We need the right-hand cover for the low base of a hospital robot, 50 a year. x is outward from the centreline, y rearward, z up.

It closes the space outside a chassis plate at x = 193, from the front post at y = −70 to the rear wall at y = 279. The robot may be 660 wide and the cover's top 270 high. Inside turns a wheel whose axle end reaches x = 317.

- A battery with its own outer wall fills y = −68 to 114 above z = 54. It lifts out upward and sideways, and its lid laps over the front from z = 260.
- A sensor face, 56 × 36 with 8 mm corners, looks out at y = 200, z = 226.
- A tray at z = 263 carries the roof behind the battery when someone steps on it.
- M4 screws at the front: x = 185, z = 72, 132, 212. M5 at the rear: x = 176, z = 60, 220.

It must be light and stand daily disinfecting.

The tray takes the step, so this cover only has to keep its shape and shed splashes. Powder-coated 5052 sheet, 2 mm thick, does that with little weight. At 50 a year it is laser cut and bent, with no tool to pay for.

One sheet wraps round the front, outer side and rear. Its outer face is at x = 322, which leaves 3 mm inside it for the axle's end. The underside stays open.

Beside the battery the outer wall is cut away above z = 53, because the battery brings its own wall and leaves sideways. A strip below joins front to rear. The front is also cut down to z = 259 for the lid.

Behind the battery a roof folds in from the outer wall and lies on the tray. The fold runs unbroken from y = 119 to 275. Nothing has to pass through it, and even a notch 14 wide would let splashes in above the sensor.

The sensor window is 57 × 37, half a millimetre clear all round. All screw holes are 5.5, which gives the M4 screws room for the bends' tolerance.

CAD program (build123d, mm):

```python
"""Right side box."""

from build123d import *

CLEAR = {3: 3.4, 4: 4.5, 5: 5.5, 6: 6.6, 8: 9, 10: 11}  # clearance holes, ISO 273 medium
COVER = 2
SKIRT_Z, DECK_Z = 20, 265
FRAME_X, BOX_X, FRONT_Y, REAR_Y = 193, 322, -72, 281
POST_Y = FRONT_Y + COVER
WALL_Y = REAR_Y - COVER
BOX_FRONT_SCREWS = [(185, z) for z in (72, 132, 212)]
BOX_REAR_SCREWS = [(176, z) for z in (60, 220)]
BATTERY_Y = 23
BATTERY_Z = 54
CASE_Y = 91
CASE_H = 209
LID_T = 3
LID_Y = 95
CURTAIN_AT = (200, 226)
CURTAIN_FACE = (56, 36, 8)


def on_x(x):
    """Sketch in y and z, facing +x."""
    return Plane.YZ.offset(x)


def on_y(y):
    """Sketch in x and z, facing -y."""
    return Plane.XZ.offset(-y)


def on_z(z):
    return Plane.XY.offset(z)


def outline(plane, corners):
    """A polygon; a third number rounds that corner."""
    with BuildSketch(plane) as shape:
        with BuildLine():
            Polyline(*[c[:2] for c in corners], close=True)
        make_face()
        for c in corners:
            if len(c) > 2:
                fillet(shape.vertices().sort_by_distance((*c[:2], 0))[0], c[2])
    return Sketch([f if f.normal_at().dot(plane.z_dir) > 0 else -f for f in shape.sketch.faces()])


def oblong(plane, u0, u1, v0, v1, r=0):
    return outline(plane, [(u, v, r) if r else (u, v) for u, v in ((u0, v0), (u1, v0), (u1, v1), (u0, v1))])


def folded(plane, line, t, radius=None):
    """Section of a sheet t thick along its middle line, bent at an inside radius of t unless one is given."""
    radius = radius or t
    points = [Vector(*p) for p in line]
    normals = [Vector(a.Y - b.Y, b.X - a.X).normalized() for a, b in zip(points, points[1:])]
    edges = {1: [], -1: []}
    for point, before, after in zip(points, normals[:1] + normals, normals + normals[-1:]):
        turn, mitre = before.cross(after).Z, (before + after) / (1 + before.dot(after))
        for side, edge in edges.items():
            corner = point + mitre * side * t / 2
            edge.append((corner.X, corner.Y, radius if turn * side > 0 else radius + t) if abs(turn) > 1e-6 else (corner.X, corner.Y))
    return outline(plane, edges[1] + edges[-1][::-1])


def block(x0, x1, y0, y1, z0, z1, mode=Mode.ADD):
    with Locations(((x0 + x1) / 2, (y0 + y1) / 2, (z0 + z1) / 2)):
        Box(abs(x1 - x0), abs(y1 - y0), abs(z1 - z0), mode=mode)


def holes(plane, spots, d, depth, sunk=0):
    """Holes from the plane into the piece behind it; sunk is the diameter of a 90 degree countersink."""
    with Locations(*[plane.location * Pos(*s) for s in spots]):
        Cylinder(d / 2, depth, align=(Align.CENTER, Align.CENTER, Align.MAX), mode=Mode.SUBTRACT)
        if sunk:
            Cone(d / 2, sunk / 2, (sunk - d) / 2, align=(Align.CENTER, Align.CENTER, Align.MAX), mode=Mode.SUBTRACT)


x, t, bend = BOX_X - COVER / 2, COVER, 2 * COVER
bay, roof = BATTERY_Y + CASE_Y + 3, BATTERY_Y + LID_Y + 1
(y, z), (w, h, r) = CURTAIN_AT, (v + 1 for v in CURTAIN_FACE)
with BuildPart() as box:
    extrude(folded(on_z(SKIRT_Z), [(179, FRONT_Y + t / 2), (x, FRONT_Y + t / 2), (x, REAR_Y - t / 2), (166, REAR_Y - t / 2)], t), DECK_Z - SKIRT_Z)
    block(BOX_X - bend - 1, BOX_X, FRONT_Y, bay, BATTERY_Z - 1, DECK_Z, Mode.SUBTRACT)  # the battery's outer wall shows here
    block(FRAME_X + t, BOX_X, FRONT_Y, POST_Y, BATTERY_Z + CASE_H - LID_T - 1, DECK_Z, Mode.SUBTRACT)  # and its lid laps over the front
    block(BOX_X - bend - 2, BOX_X, bay, REAR_Y, DECK_Z - bend - 2, DECK_Z, Mode.SUBTRACT)
    extrude(folded(on_y(roof), [(x, DECK_Z - 10), (x, DECK_Z - t / 2), (FRAME_X + 0.5, DECK_Z - t / 2)], t), roof - (REAR_Y - bend - 2))
    block(FRAME_X + 0.5, BOX_X - bend - 2, roof, WALL_Y - 0.4, DECK_Z - t, DECK_Z)
    extrude(oblong(on_x(BOX_X), y - w / 2, y + w / 2, z - h / 2, z + h / 2, r - 0.5), -t, mode=Mode.SUBTRACT)  # for the curtain sensor's face
    holes(on_y(FRONT_Y), BOX_FRONT_SCREWS, CLEAR[5], t)
    holes(on_y(WALL_Y), BOX_REAR_SCREWS, CLEAR[5], t)

result = box.part
```
